In a robot's elbow gearbox this wheel takes 40 N m at peak from a 40-tooth pinion of module 2.5 at 150 mm centres, halves its speed to about 1,500 rpm, and drives a tube through a spline of module 1 with 50 teeth. Measured forward from the wheel's rear face, it runs in a 65 x 90 x 13 bearing at 27 to 40 mm and a 60 x 85 x 13 one at 59 to 72 mm, passes a 58 mm lip seal at 74 to 82 mm, and meets the tube's spline at 103 to 127 mm. A second drive turns inside it: its 85 mm bearing ring sits in the wheel's rear, 13 mm deep, held by retaining compound, a 35 x 47 x 7 seal follows at 16 to 23 mm, and a 38.1 mm tube runs through the rest. The gearbox is greased; 400 wheels a year.

Halving the speed of a 40-tooth pinion calls for 80 teeth, and 2.5 x (80 + 40) / 2 gives the 150 mm centres. Wheel, hollow shaft and spline are one piece, so the teeth run true to the bearings and no key is needed.

I turn it from 16MnCr5, hob both sets of teeth and case-harden them. The bearing journals, the seal track and the bearing seat in the rear are then ground. The outside steps down from the wheel to the spline, so each bearing and the seal slides on from the front past the smaller sizes.

Inside, the rear is bored 85.02 mm for the other drive's bearing, then 47 mm for its seal, then 40 mm, which clears the inner tube by almost 1 mm all round. A neck of 47.2 mm behind the spline gives the hob room to run out. Its 3.6 mm wall sees only about 4 MPa at 40 N m.

The part in FreeCAD (millimetres):

```python
"""Roll gear."""

import math
import FreeCAD as App
import Part
from FreeCAD import Vector


def polar(radius, angle, z):
    return Vector(radius * math.cos(math.radians(angle)), radius * math.sin(math.radians(angle)), z)


def profile(outside, inside):
    """The half section, with every square outer corner broken."""
    ring = [Vector(d / 2, 0, z) for d, z in outside + inside[::-1]]
    out = []
    for a, b, c in zip(ring[-1:] + ring, ring, ring[1:] + ring[:1]):
        come, go = (b - a).normalize(), (c - b).normalize()
        size = min(LEAD_IN, (b - a).Length / 3, (c - b).Length / 3)
        out += [b - come * size, b + go * size] if go.cross(come).y > 0.99 else [b]
    return out


def steps(start, *rounds):
    """Corners of a stepped shaft or bore, from (diameter, end) pairs."""
    ends = [start, *(end for _, end in rounds)]
    return [(d, z) for (d, end), begin in zip(rounds, ends) for z in (begin, end)]


class Teeth:
    """Involute teeth of 20 degrees, with a gap on +X."""

    def __init__(self, module, count, width):
        self.module = module
        self.count = count
        self.width = width
        self.tip = module * (count + 2)


LEAD_IN = 0.5
BACKLASH = 0.12
WHEEL_TEETH = Teeth(2.5, 80, 18)
OUTER_SPLINE = Teeth(1, 50, 24)
GEAR_BEARING = (60, 85, 13)
HUB_BEARING = (65, 90, 13)
ROLL_GEAR_X = -160
TIGHT, SLIP = 0.02, 0.02  # one ring of each bearing is pressed and the other slides
GEAR_JOURNAL, HUB_JOURNAL = (size[0] + TIGHT / 2 for size in (GEAR_BEARING, HUB_BEARING))  # k5
GEAR_NEST = GEAR_BEARING[1] + SLIP  # G6
ROLL_SEAL, BEND_SEAL = (58, 72, 8), (35, 47, 7)
ROLL_TRACK = ROLL_SEAL[0] - 0.06  # h11: a bearing passes without touching
BEND_SEAL_X = -137

# (diameter, z) corners of the outside and of the bore, z rising; the groove as (diameter, from, to)
OUTSIDE = steps(0, (WHEEL_TEETH.tip, 18), (100, 22), (72, 27), (HUB_JOURNAL, 40), (64.4, 59),
                (GEAR_JOURNAL, 72), (ROLL_TRACK, 82.5)) + [(56, 85), *steps(85, (OUTER_SPLINE.tip, 127))]
INSIDE = steps(0, (GEAR_NEST, 13), (76, 14), (BEND_SEAL[1], BEND_SEAL_X - ROLL_GEAR_X), (40, 127))
GROOVE = (47.2, 85, 103)


def turn(points):
    """Revolves a half section about Z."""
    half = Part.Face(Part.makePolygon(points + points[:1]))
    return half.revolve(Vector(0, 0, 0), Vector(0, 0, 1), 360)


def lathe():
    d, start, end = GROOVE
    beside = OUTER_SPLINE.tip + 0.01
    groove = turn([Vector(d / 2, 0, start), Vector(beside / 2, 0, start),
                   Vector(beside / 2, 0, end), Vector(d / 2, 0, end)])
    return turn(profile(OUTSIDE, INSIDE)).cut(groove).removeSplitter()


def gap_flank(teeth):
    """(radius, angle) of four points on the flank of a gap, from the root to just past the tip."""
    pitch = teeth.module * teeth.count / 2
    base = pitch * math.cos(math.radians(20))
    root, tip = pitch - 1.25 * teeth.module, pitch + 1.1 * teeth.module

    def roll(r):
        return math.sqrt((r / base) ** 2 - 1) - math.acos(base / r)

    def half(r):
        return math.degrees(math.pi / 2 / teeth.count + BACKLASH / 2 / pitch + roll(r) - roll(pitch))

    low = max(base, root + 0.3 * teeth.module)
    return [(root, 0.6 * half(low)), *((r, half(r)) for r in (low, (low + tip) / 2, tip))]


def gap(flank, z):
    left = [polar(r, a, z) for r, a in flank]
    right = [polar(r, -a, z) for r, a in flank]
    return Part.Face(Part.Wire([
        *Part.makePolygon([right[1], right[0], left[0], left[1]]).Edges,
        Part.Arc(*left[1:]).toShape(),
        *Part.makePolygon([left[3], Vector(left[3].x + 1, 0, z), right[3]]).Edges,
        Part.Arc(*right[1:]).toShape(),
    ]))


def hob(piece, teeth, start):
    one = gap(gap_flank(teeth), start).extrude(Vector(0, 0, teeth.width))
    return piece.cut([one.rotated(Vector(0, 0, 0), Vector(0, 0, 1), 360 * k / teeth.count)
                      for k in range(teeth.count)])


result = lathe()
result = hob(result, WHEEL_TEETH, 0)
result = hob(result, OUTER_SPLINE, 127 - OUTER_SPLINE.width)
Part.show(result)
```
